In a vacuum robot's emptying dock, this part holds the suction motor and ties the dock's base to its shell. Datum: the motor's axis and the tops of the base's posts.

1. Three posts stand at radius 49 mm, at 20°, 110° and 200°.
2. The shell's deck is at +124.5 mm, with screw holes at radius 68 mm, at 45°, 135°, 225° and 315°. The shell leaves 65 mm of radius at the rear (90°), and a rib under its deck leaves 63 mm at 0°.
3. The motor is 110 mm across, 106.5 tall and weighs 1.35 kg. It stands in a rubber cup 44 mm across. A rubber collar 117 mm across seals its upper end.
4. Exhaust must leave downward through a 6 mm foam disc. The motor's two mains leads go down too, through a 9 mm hole in the foam at radius 41 mm, at 50°.
5. Lifting the dock by its shell pulls about 25 N through this part.
6. It encloses an 850 W mains motor: flame class V-0, warm air.
7. 50,000 a year.

Base, motor and shell all meet here, so I make the housing a load-carrying cup that fills the height between base and deck. It is 124 mm across at the top, with 3.2 mm walls and floor, in flame-retardant polypropylene. Its strength when warm is to be tested.

Four ears at the rim take the shell's screws. Each has a 9.5 mm deep boss tied back by a rib, and carries only about 6 N when the dock is lifted. Three holes in the floor take the screws into the posts.

A low ring with a 44.2 mm bore centres the rubber cup. Round it, nine 17 mm holes let the exhaust out: 9 × 227 = 2,040 mm². They sit on a 41 mm radius and skip the three posts. The foam lies on the floor over them. The hole at 50° also lets the motor's leads out.

The cup draws straight off its core, and plastic enters at the middle of the floor, so it fills evenly.

The part in CadQuery (millimetres):

```python
"""Motor housing. A cup between base and deck; the exhaust leaves through its floor.

The origin lies on the floor under the dock's centre, with +y to the rear: the motor's axis is at x = -10, y = 38, and the tops of the base's posts are at z = 42.
"""

import math
import cadquery as cq

DRAFT = 0.6
PILOT, CLEAR, BOSS = 2.3, 3.2, 6.4  # for ST2.9 tapping screws
SHELL = 3.5
Z_WAIST = 170
INNER_WALL = 3.2
MOTOR_AT, Z_HOUSING, R_HOUSING = (-10, 38), 42, 62
Z_HOUSING_FLOOR = Z_HOUSING + INNER_WALL


def polar(r, angle, about=(0, 0)):
    return about[0] + r * math.cos(math.radians(angle)), about[1] + r * math.sin(math.radians(angle))


HOUSING_POSTS = [polar(49, a, MOTOR_AT) for a in (20, 110, 200)]
R_EARS = 68
HOUSING_EARS = [polar(R_EARS, a, MOTOR_AT) for a in (45, 135, 225, 315)]


def turned(points):
    """Revolves a profile of (radius, z) points about the motor's axis."""
    return cq.Workplane("XZ", origin=(*MOTOR_AT, 0)).polyline(points).close().revolve(360, (0, 0, 0), (0, 1, 0))


z_top = Z_WAIST - SHELL
z_collar = Z_HOUSING + 11
lean = math.tan(math.radians(DRAFT))
r_inner = R_HOUSING - INNER_WALL

body = turned([
    (0, Z_HOUSING),
    (R_HOUSING - (z_top - Z_HOUSING) * lean, Z_HOUSING),
    (R_HOUSING, z_top),
    (0, z_top),
])

# The ears and their ribs narrow downwards: drawn upwards from the rim, then mirrored in it
ears = cq.Workplane("XY", origin=(0, 0, z_top)).pushPoints(HOUSING_EARS).circle(BOSS / 2).extrude(9.5, taper=DRAFT)
reach = R_EARS / 8
for width, depth in ((8, 2.5), (2.4, 9.5)):
    ribs = (
        cq.Workplane("XY", origin=(*MOTOR_AT, z_top))
        .polarArray(R_EARS - reach / 2, 45, 360, 4)
        .slot2D(reach + width, width)
        .extrude(depth, taper=DRAFT)
    )
    ears = ears.union(ribs)
body = body.union(ears.mirror("XY", (0, 0, z_top)))

# The cavity leaves the motor's collar standing on the floor
cavity = turned([
    (0, Z_HOUSING_FLOOR),
    (44.2 / 2 - (z_collar - Z_HOUSING_FLOOR) * lean, Z_HOUSING_FLOOR),
    (44.2 / 2, z_collar),
    (48 / 2 - (z_collar - Z_HOUSING_FLOOR) * lean, z_collar),
    (48 / 2, Z_HOUSING_FLOOR),
    (r_inner - (z_top - Z_HOUSING_FLOOR) * lean, Z_HOUSING_FLOOR),
    (r_inner, z_top),
    (0, z_top),
])

result = (
    body.cut(cavity)
    .copyWorkplane(cq.Workplane("XY", origin=(0, 0, Z_HOUSING)))
    .pushPoints([polar(41, a, MOTOR_AT) for a in (50, 80, 140, 170, 230, 260, 290, 320, 350)])
    .circle(17 / 2)
    .cutBlind(INNER_WALL)
    .copyWorkplane(cq.Workplane("XY", origin=(0, 0, Z_HOUSING)))
    .pushPoints(HOUSING_POSTS)
    .circle(CLEAR / 2)
    .cutBlind(INNER_WALL)
    .copyWorkplane(cq.Workplane("XY", origin=(0, 0, z_top)))
    .pushPoints(HOUSING_EARS)
    .circle(PILOT / 2)
    .cutBlind(-8.2)
)
```
